When the mast of a pallet wrapper is folded down, two hydraulic dampers slow it. Each is pinned at one end to the steel deck, 10 thick, and at the other to the mast's steel front wall, 3 thick. On the deck, the removable electrics plate stands 23 ahead of the eye's middle. Design the anchor for these ends.

The damper's eye is 24 across and 14 wide, and its body is 28 across. The eye's middle should lie 20 to 25 from the surface it is anchored to, so that the body stays clear of the mast, beside which it stands. The pin is a shoulder screw: shoulder 12 by 16, then an M10 thread 16 long. The eye sits on the shoulder, with its middle 8 from your part's face.

A damper pulls with up to 3.2 kN. At full pull, with the mast nearly flat, this is away from both surfaces, about 23 degrees off square. This happens a few times a month, and the parts are never taken off. Four per machine make 1,600 a year.

The pin is held from one side only, so the lug must take bending as well as pull. I use 10 mm S235, laser-cut, tapped M10 through its full thickness and welded on. One shape serves deck and mast. On the deck the foot's front end stands 1 from the electrics plate and over the hole for that plate's foot, so the weld there runs along the two long sides only and stops 5 short of that end.

The hole is 23 above the foot, which leaves 9 between the damper's body and the mast's wall. The foot is 44 long and the lug tapers to a rounded top, 38 high.

The lug's worst section is at the hole, where 23 mm of width remain. The pull acts 13 from the plate's middle: 3,200 × 13/(23 × 10²/6) = 108 N/mm² in bending, plus 14 in tension. That makes about 120 against a yield of 235.

The mast's wall is weaker than the lug. Welded straight to it, the foot would bend it with 3,200 × 13 = 41,600 N mm, half along each long side: 20,800/(44 × 3²/6) = 315 N/mm². That is a third over yield, before the pull itself is added, so the bare wall would bend for good. I therefore ask the mast's designer for a plate under each lug, 8 thick, 34 wide and 44 long, let into the wall and welded in before the mast's halves are joined. The lug goes on this plate, which reaches 5 past it on the inner side and 19 on the outer, to the wall's bend. The plate's upper inner corner is bevelled by 5, which leaves 3.6 for the weld beside the cable grommet on the right. It is flush inside, because the energy chain runs close behind the wall on the left, and stands 5 proud outside. The 10 mm doubler on the mast's side wall stands only 4 from the damper's middle. I ask for it to reach 9 further forward, to the plate, and to be welded to it, so that it takes the pull. Its front edge is bevelled by 3 on the side wall's side, to clear the bend. From the lug to the doubler is 12, so the plate bends with at most 3,200 × 12 = 38,400 N mm: 38,400/(44 × 8²/6) = 82 N/mm². The eye's middle is still 23 from the plate that carries it, and the lug's top stays 3 clear of the electrics plate.

The lug is powder coated with the frame it is welded to, and the thread is masked.

The model, in build123d:

```python
"""Damper lug."""

import math
from build123d import *

DAMPER_LUG = (44, 23, 10)


def mirrored(half):
    """A whole outline from its right half."""
    return [*half, *[(-p[0], *p[1:]) for p in half[::-1] if p[0]]]


def rounded_path(corners, closed=True):
    """Lines through corners (x, y) or (x, y, radius), with those radii."""
    points, edges, marks = [Vector(c[0], c[1]) for c in corners], [], []
    for k, (p, c) in enumerate(zip(points, corners)):
        if len(c) < 3 or not c[2]:
            marks.append((p, None, p))
            continue
        a, b = (points[k - 1] - p).normalized(), (points[(k + 1) % len(points)] - p).normalized()
        half = math.acos(a.dot(b)) / 2
        marks.append((p + a * c[2] / math.tan(half), p + (a + b).normalized() * (c[2] / math.sin(half) - c[2]), p + b * c[2] / math.tan(half)))
    for k, (start, middle, end) in enumerate(marks):
        if middle is not None:
            edges.append(Edge.make_three_point_arc(start, middle, end))
        if (closed or k + 1 < len(marks)) and (marks[(k + 1) % len(marks)][0] - end).length > 1e-5:
            edges.append(Edge.make_line(end, marks[(k + 1) % len(marks)][0]))
    return Wire(edges)


def outline(corners):
    """The face inside corners (x, y) or (x, y, radius)."""
    face = Face(rounded_path(corners))
    return face if face.normal_at().Z > 0 else -face


def side(x):
    """A sketch plane with y and z at that x; it faces +x."""
    return Plane.YZ.offset(x)


def holes(places, d):
    """Round holes in the sketch that is open."""
    return [Pos(*p) * Face(Wire.make_circle(d / 2)) for p in places]


foot, reach, t = DAMPER_LUG
with BuildPart() as lug:
    with BuildSketch(side(-t / 2)):
        add(outline(mirrored([(foot / 2, 0), (13, reach + 15, 12)])))
        add(holes([(0, reach)], 10), mode=Mode.SUBTRACT)
    extrude(amount=t)

result = lug.part
```
